Between a drone's tilting camera and its hull there is a 1.3 mm gap to fill with a plate that ties the two side brackets together. Datum: middle of the tilt axis; x left, y aft, z up, mm.

The brackets' backs are at y 13.9, from x ±12.3 to ±20.3, z −5 to 9. The hull's face is at y 15.2. Hull bosses, 4.05 across there, pass through to the brackets at (±15.7, z 5.1). Each bracket has a tongue at x ±12.3 to ±13.5, z −5.4 to −3, reaching y 15.1; it must be kept from turning the bracket about its boss. Camera leads with their plugs on need a way of 7.4 x 3.8 at (−13.6, z 0.1). The turning head stays ahead of y 13.5. The hull's chin is at z 15.

A hard landing puts about 0.5 N on the head. It shows from the front. 100,000 a year.

Both faces are given, so this is a flat plate 1.3 mm thick, and the work lies in its outline and holes. It measures 40 x 16.6 mm with 2 mm corners, which backs both brackets to within 0.3 mm of their outer faces and stays under the chin.

The hull's bosses go through 4.16 mm holes and locate it. Each tongue stands in a notch 1.3 mm wide that is open at the lower edge. A bracket on a single boss could swivel; the notch, about 9 mm below the boss, stops it with little force. The opening for the leads is exactly the plug's way, so the camera can be wired before it is fitted.

The load is slight, so ABS is ample. Moulded in black it matches the camera and needs no finishing, and the notches and holes come with the shot. The mould parts halfway through the edge, and the gate sits at the top, where the chin hides its mark.

CAD program (CadQuery, mm):

```python
"""Camera cradle. The plate between the cheeks and the hull."""

import cadquery as cq

WALL = 1.2
PLAY = 0.1
BOSS = 4.0
PLUG_WAY = (7.4, 3.8, 0.8)  # length, width and corner radius of an opening that a signal plug passes
CHEEK_X = (12.3, 20.3)
CHEEK_BACK = 13.9
CHEEK_SCREW = (15.7, 5.1)
CRADLE_T = 1.3
PLUG_WINDOW = (-13.6, 0.1)
CHEEK_TONGUE = (-5.4, -3)  # z; it stands in a notch of the cradle, so that the cheek can't turn on its screw


def both(*places):
    """Each place and its twin on the other side."""
    return [(side * x, *rest) for x, *rest in places for side in (1, -1)]


def rounded(width, length, r):
    return cq.Sketch().rect(width, length).vertices().fillet(r).reset()


plate = (
    cq.Workplane("XZ", origin=(0, CHEEK_BACK, 0))
    .pushPoints([(0, 2.4)])
    .placeSketch(rounded(2 * CHEEK_X[1] - 0.6, 16.6, 2))
    .extrude(-CRADLE_T)
    .pushPoints(both(CHEEK_SCREW))
    .circle(BOSS / 2 + 0.08)
    .cutBlind(-CRADLE_T)
    .pushPoints(both((CHEEK_X[0] + WALL / 2, CHEEK_TONGUE[1] + PLAY - 5 / 2)))
    .rect(WALL + PLAY, 5)
    .cutBlind(-CRADLE_T)
    .pushPoints([PLUG_WINDOW])
    .placeSketch(rounded(*PLUG_WAY))
    .cutBlind(-CRADLE_T)
)

result = plate
```
